Each of the robot's two compartments needs a removable floor that catches spills and keeps goods away from the moving door. That makes 4,000 a year.

Datum: the middle of the compartment's floor at its mouth; y rearward, z up. The compartment is 314 mm wide and 399 mm deep. Its sides close in, and its floor rises, by 0.6° toward the back; the lower corners have 16 mm radii. Round the mouth is a flat flange in the plane y = 0, with M4 screws at x = ±166, z = 22, entering from the front.

The doors slide vertically, and the nearer one, with its screw heads, passes at y = −25.3. Its steel strap curves back round the corners: at the flange's edges, x = ±173, it passes at y = −5. One door's top edge, when open, stands 31 mm above the compartment floor; goods must slide out over it.

It carries 10 kg of bottles, meals or parcels, and must hold two litres of spilt drink on the level. Staff wash it, so it should come out without removing any screw.

Washing and spilt food suggest polypropylene, moulded in one piece with 2.5 mm walls.

The tray is 302 mm wide and runs from y = −22 to 394. In front it stops 3 mm short of the nearer door, so goods can't stand in the door's way. The rim is 32 mm high, 1 mm above the open door's edge, and goods pass over without catching.

The floor lies about 12 mm up at the front and falls 0.5° to the back, so a spill runs away from the door. With some 21 mm of depth over 0.12 m² it holds about 2.5 litres.

Seven ribs underneath follow the rising compartment floor. They are 40 mm apart, so a 70 mm bottle always stands over at least one.

Two ears lie on the flange under the existing screws. They are 3 mm thick and end at x = ±173, where their front corners clear the door's strap by only 1.1 mm, so they mustn't grow thicker or wider. Their slots are open at the bottom: slacken both screws, and the tray lifts out.

The model, in FreeCAD:

```python
"""Tray. Keeps goods out of the doors' way and holds 2.5 litres of spilt drink. With its two screws slack it lifts out to be washed."""

import math

import FreeCAD as App
import Part
from FreeCAD import Vector

BOTH = (1, -1)
WALL, RIB = 3, 1.6
DRAFT = 0.6
BAY_X = 162
UPRIGHT_T = 8
UPRIGHT_X = BAY_X + UPRIGHT_T / 2
LINER_FLANGE = 346
TRAY_W, TRAY_Y, TRAY_T, TRAY_FALL = 302, (-22, 394), 2.5, 0.5  # from the liner's mouth; the floor falls toward the back
TRAY_FLOOR, TRAY_RIM, TRAY_SCREW_Z, TRAY_RIBS = 12, 32, 22, (40, 7)


def sloped(y, z, angle):
    """A block to cut away all that lies under a sloped plane."""
    block = Part.makeBox(400, 500, 50, Vector(-200, y - 50, z - 50))
    block.rotate(Vector(0, y, z), Vector(1, 0, 0), angle)
    return block


def rounded_rectangle(inset, z):
    """The tray's outline, moved in by inset."""
    r = 12 - inset
    x = TRAY_W / 2 - inset - r
    y0, y1 = TRAY_Y[0] + inset + r, TRAY_Y[1] - inset - r
    corners = [(x, y1), (-x, y1), (-x, y0), (x, y0)]
    arcs = [
        Part.makeCircle(r, Vector(cx, cy, z), Vector(0, 0, 1), 90 * i, 90 * i + 90)
        for i, (cx, cy) in enumerate(corners)
    ]
    edges = []
    for i, arc in enumerate(arcs):
        following = arcs[(i + 1) % 4]
        start = arc.valueAt(arc.LastParameter)
        end = following.valueAt(following.FirstParameter)
        edges += [arc, Part.makeLine(start, end)]
    return Part.Wire(edges)


def drafted_block(x0, x1, y0, y1, top, height):
    """A block that narrows downward from its top."""
    wires = []
    for z, d in ((top, 0), (top - height, height * math.tan(math.radians(DRAFT)))):
        wires.append(Part.makePolygon([
            Vector(x0 + d, y0 + d, z),
            Vector(x1 - d, y0 + d, z),
            Vector(x1 - d, y1 - d, z),
            Vector(x0 + d, y1 - d, z),
            Vector(x0 + d, y0 + d, z),
        ]))
    return Part.makeLoft(wires, True, True)


def trapezoid(x, z, width, height):
    """A plate behind the front face, widest at z; a negative height goes down."""
    top = width / 2 - abs(height) / math.tan(math.radians(88))
    outline = Part.makePolygon([
        Vector(x - width / 2, 0, z),
        Vector(x + width / 2, 0, z),
        Vector(x + top, 0, z + height),
        Vector(x - top, 0, z + height),
        Vector(x - width / 2, 0, z),
    ])
    return Part.Face(outline).extrude(Vector(0, -WALL, 0))


def tray_body(inset):
    taper = TRAY_RIM * math.tan(math.radians(2))
    body = Part.makeLoft(
        [rounded_rectangle(inset, TRAY_RIM), rounded_rectangle(inset + taper, 0)], True, True
    )
    # the draft also reduces the corner radius
    body = body.cut(sloped(0, TRAY_FLOOR - TRAY_T + inset, -TRAY_FALL))
    bottom = min(body.Faces, key=lambda f: f.CenterOfMass.z)
    return body.makeFillet(5 - inset, bottom.Edges)


ribs = []
for i in range(TRAY_RIBS[1]):
    x = (i - (TRAY_RIBS[1] - 1) / 2) * TRAY_RIBS[0]
    rib = drafted_block(x - RIB / 2, x + RIB / 2, 0, TRAY_Y[1] - 15, TRAY_FLOOR, TRAY_FLOOR + 1)
    ribs.append(rib.cut(sloped(0, 0, DRAFT)))

# slotted; they lie on the liner's flange
ears = drafted_block(
    -LINER_FLANGE / 2, LINER_FLANGE / 2, -WALL, 0, TRAY_RIM, 2 * (TRAY_RIM - TRAY_SCREW_Z)
)
# flat seats for the screws
seats = [trapezoid(s * UPRIGHT_X, TRAY_RIM, 10, -(TRAY_RIM - TRAY_SCREW_Z + 4)) for s in BOTH]
ears = ears.multiFuse(seats).removeSplitter()
for s in BOTH:
    ears = ears.cut(trapezoid(s * UPRIGHT_X, TRAY_SCREW_Z + 2.5 - 14, 5.5, 14))

tray = tray_body(0).multiFuse(ribs + [ears]).removeSplitter()
tray = tray.cut(tray_body(TRAY_T)).removeSplitter()

result = tray
Part.show(result)
```
